Below its worktop a bench has a hollow front cover of 1.5 mm steel sheet, whose right-hand end must be closed. Heights count from where the cover's sloping underside meets the frame, and distances forward from the frame's front face. The cover's outside runs from the frame at height 142 mm forward to 42 mm, down to height 53, then slopes back to the frame at height 0. The sheet ends 30 mm short of the bench's right side, and the closed end should finish level with that side. Behind it stands a steel corner post with a flat front, 75 mm wide with corners rounded to 4 mm, whose outer side lies 2 mm inside the bench's. Hips and chair arms will bump it. We build 20 benches a year, and the joint should not show after painting.

The job is to close the end and carry the cover's shape round the corner, over a gap of 30 mm. A flat plate set on the end would leave that gap open and show a raw edge toward the operator. I fold a shallow pan instead: an end sheet with the cover's four-sided profile, and flanges 30 mm high along top, front and slope.

The flanges butt against the cover's sheet, so the seam lies on flat faces where it can be ground and painted. Using the same 1.5 mm DC01 keeps the faces level and the weld even. The fourth edge stays plain, because the post stands on that side; the ends of the top and sloping flanges are welded to the post. The sloping flange is cut square and stops 1.2 mm short of it at the inner face, which the weld must fill.

The end sheet lies 0.5 mm outside the post's side. If it ended level with the post's front, its plain edge would stop 2 mm short of the rounded corner, and a slit would show. So that edge runs 6 mm further back, past the 4 mm corner, and laps the flat of the post's side by 2 mm. It is welded there, along the edge and round both ends of the lap. The edge stands 2 mm proud of the post's side, so the weld is ground to a smooth slope: paint then hides the joint, though the slope itself can still be seen.

At the two shared corners each flange is held back 0.3 mm, so that they don't collide in the press brake. The outside bend radius is 3 mm, which is kind to hips and holds paint. Folding alone would not make the two corners so kind: the flanges' ends leave a slit of 2.5 mm at the top corner and 1.6 mm at the lower one. Both are welded up over a copper bar and ground to the same 3 mm radius before the cap goes on the bench.

Laser-cutting and folding need no tool of their own at 20 a year.

The model, in CadQuery:

```python
"""Right apron cap; the apron is the bench's front cover.

z counts from the floor, so the brief's height 0 is z = 673. y = 0 is the frame's front face, and forward is -y.
x = 0 is the bench's right side, and the flanges run toward -x.
The cap is drawn as folded: the weld that closes its two shared corners, ground to the bends' radius, is not drawn.
"""

import math

import cadquery as cq

Y_FRONT = -333
Z_LINTEL = 673
SHEET_T = 1.5
NOSE_Y, NOSE_Z, BEVEL_Z, CAP_W = -375, 815, 726, 30
LAP = 6  # the end sheet runs this far back beside the corner post, past its 4 mm corner
BEVEL_SLOPE = (Y_FRONT - NOSE_Y) / (BEVEL_Z - Z_LINTEL)


def flange(a, b, up, height, t):
    """Folds a flange toward up along the edge a to b of a sheet's outer face; seen from up, the sheet lies on the left."""
    along = (b - a).normalized()
    c = math.sqrt(0.5)
    return (
        cq.Workplane(cq.Plane(origin=b, xDir=along.cross(up), normal=along * -1.0))
        .moveTo(0, 0)
        .threePointArc((2 * t * c, 2 * t * (1 - c)), (2 * t, 2 * t))
        .lineTo(2 * t, height)
        .lineTo(t, height)
        .lineTo(t, 2 * t)
        .threePointArc((t * c, t * (2 - c)), (0, t))
        .close()
        .extrude((b - a).Length)
    )


def pan(plane, points, heights, t):
    """A sheet with its outer face on plane; edge k of its anticlockwise outline is folded up to heights[k], or left plain at 0."""
    outer = [cq.Vector(*p) for p in points]
    normals = [cq.Vector(a.y - b.y, b.x - a.x).normalized() for a, b in zip(outer, outer[1:] + outer[:1])]
    inset = [2 * t * bool(h) for h in heights]
    flat = []
    for k, p in enumerate(outer):
        a, b, cos = normals[k - 1], normals[k], normals[k - 1].dot(normals[k])
        shift = a * (inset[k - 1] - cos * inset[k]) + b * (inset[k] - cos * inset[k - 1])
        flat.append(p + shift * (1 / (1 - cos * cos)))
    sheet = cq.Workplane(plane).polyline([(p.x, p.y) for p in flat]).close().extrude(t)
    for k, height in enumerate(heights):
        if height:
            a, b = flat[k], flat[(k + 1) % len(flat)]
            along = (b - a).normalized()
            gap = 0.3  # keeps two flanges apart at a corner
            a = a + along * (gap * bool(heights[k - 1]))
            b = b - along * (gap * bool(heights[(k + 1) % len(flat)]))
            sheet = sheet.union(flange(plane.toWorldCoords(a), plane.toWorldCoords(b), plane.zDir, height, t))
    return sheet


def bevel(z):
    """The point of the apron's bevel at height z, as (y, z) from the frame's front."""
    return NOSE_Y - Y_FRONT + (BEVEL_Z - z) * BEVEL_SLOPE, z


def make_left_apron_cap():
    shape = [(0, NOSE_Z), (NOSE_Y - Y_FRONT, NOSE_Z), bevel(BEVEL_Z), bevel(Z_LINTEL)]
    cap = pan(cq.Plane.named("YZ"), shape, (CAP_W, CAP_W, CAP_W, 0), SHEET_T)
    low, high = Z_LINTEL + 5, NOSE_Z - 2 * SHEET_T  # the lap stays between the two bends
    lap = cq.Workplane("YZ").moveTo(0, low).rect(LAP, high - low, centered=False).extrude(SHEET_T)
    return cap.union(lap)


result = make_left_apron_cap().mirror("YZ")
```
